A whiteboard is sold with an eraser that clings to its steel face. This is the eraser's body, the piece that the hand holds; 30,000 are made a year.

- Two disc magnets, 20 mm across and 2 mm thick, sit 50 mm apart on the long centreline. Their faces must lie level with the body's open rim, because they pull through 1.5 mm of felt.
- A flat backing sheet, 1.5 mm thick, closes the open side level with the rim and carries the felt. It has a 23.2 mm hole round each magnet. It needs support across its middle.
- The hand pushes with about 8 N while wiping, and must also pull the eraser off the board.
- It should suit a ten-year-old's grip: no wider than 60 mm.
- Ink dust and alcohol cleaner get on it.

The magnets must lie right behind the felt, so the body is an open shell with its supports reaching toward the rim. It measures 104 × 54 × 17 mm, with 2 mm walls, and is injection-moulded in ABS.

Each magnet has a round cup that reaches the rim, with 0.4 mm of play for glue. Ribs 1.1 mm thick cross inside the cup and stop the disc after 2 mm, which brings its face level with the rim. The same ribs run across and along the shell. Outside the cups they end 1.5 mm below the rim, so the backing rests on them and finishes flush.

Each long side has five shallow finger grooves, 0.7 mm deep, which keep the hand from slipping along the body. They leave 1.3 mm of wall at the rim. They run the same way as the pull off the board, so they give no hold against it, and friction must do that. By estimate the two magnets would hold with about 16 N through the felt on thick steel, and with less on the board's skin, which is only 0.3 mm thick and saturates. At a friction of 0.4 even the 16 N takes a pinch of 16 / (2 × 0.4) = 20 N, which a ten-year-old can give. The top edge is rounded 3 mm for the palm. Walls, ribs and grooves have draft toward the rim, so the mould needs no side cores. Only the recess for the backing has straight sides, and at 1.5 mm deep it still releases.

The model, in CadQuery:

```python
"""Eraser shell."""

from math import radians, tan
import cadquery as cq

DRAFT = 1
FINE_DRAFT = 0.75
DISC_PLAY = 0.4
ERASER_L, ERASER_W, ERASER_H, ERASER_R, ERASER_WALL = 104, 54, 17, 7, 2
GRIPS = 5
GRIP_PITCH = 10
GRIP_R = 12
GRIP_DEPTH = 0.7
ERASER_RIB = 1.1
BACKING_T = 1.5
BACKING_PLAY = 0.3
ERASER_DISC_D, ERASER_DISC_T, ERASER_DISC_PITCH = 20, 2, 50  # neodymium discs, which cling through the felt
ERASER_CUP_D, BACKING_INSET = ERASER_DISC_D + DISC_PLAY + 2 * ERASER_RIB, ERASER_WALL + BACKING_PLAY
DISC_POINTS = [(-ERASER_DISC_PITCH / 2, 0), (ERASER_DISC_PITCH / 2, 0)]


def rounded_rect(length, width, radius):
    return cq.Sketch().rect(length, width).vertices().fillet(radius).reset()


def backing_outline(grow=0):
    inset = BACKING_INSET - grow
    return (
        rounded_rect(ERASER_L - 2 * inset, ERASER_W - 2 * inset, ERASER_R - inset)
        .push(DISC_POINTS)
        .circle(ERASER_CUP_D / 2 + BACKING_PLAY - grow, mode="s")
        .reset()
    )


roof, seat = ERASER_H - ERASER_WALL, (ERASER_DISC_D + DISC_PLAY) / 2

shell = (
    cq.Workplane("XY")
    .placeSketch(rounded_rect(ERASER_L, ERASER_W, ERASER_R))
    .extrude(ERASER_H, taper=DRAFT)
    .faces(">Z")
    .edges()
    .fillet(3)
)

grip = cq.Solid.makeCone(GRIP_R, GRIP_R + ERASER_H * tan(radians(DRAFT)), ERASER_H)
grips = (
    cq.Workplane("XY")
    .rarray(GRIP_PITCH, ERASER_W + 2 * (GRIP_R - GRIP_DEPTH), GRIPS, 2)
    .eachpoint(lambda loc: grip.moved(loc))
)
shell = shell.cut(grips)

# ribs carry the backing, and a cup for each disc
pockets = (
    rounded_rect(ERASER_L - 2 * ERASER_WALL, ERASER_W - 2 * ERASER_WALL, ERASER_R - ERASER_WALL)
    .push(DISC_POINTS)
    .circle(ERASER_CUP_D / 2, mode="s")
    .circle(seat)
    .rect(ERASER_RIB, ERASER_W, mode="s")
    .reset()
    .rect(ERASER_L, ERASER_RIB, mode="s")
)
shell = shell.cut(cq.Workplane("XY").placeSketch(pockets).extrude(roof, taper=FINE_DRAFT))
shell = shell.cut(cq.Workplane("XY").placeSketch(backing_outline(BACKING_PLAY)).extrude(BACKING_T))

disc = cq.Solid.makeCone(seat + 0.06, seat, ERASER_DISC_T)
discs = cq.Workplane("XY").pushPoints(DISC_POINTS).eachpoint(lambda loc: disc.moved(loc))

result = shell.cut(discs)
```
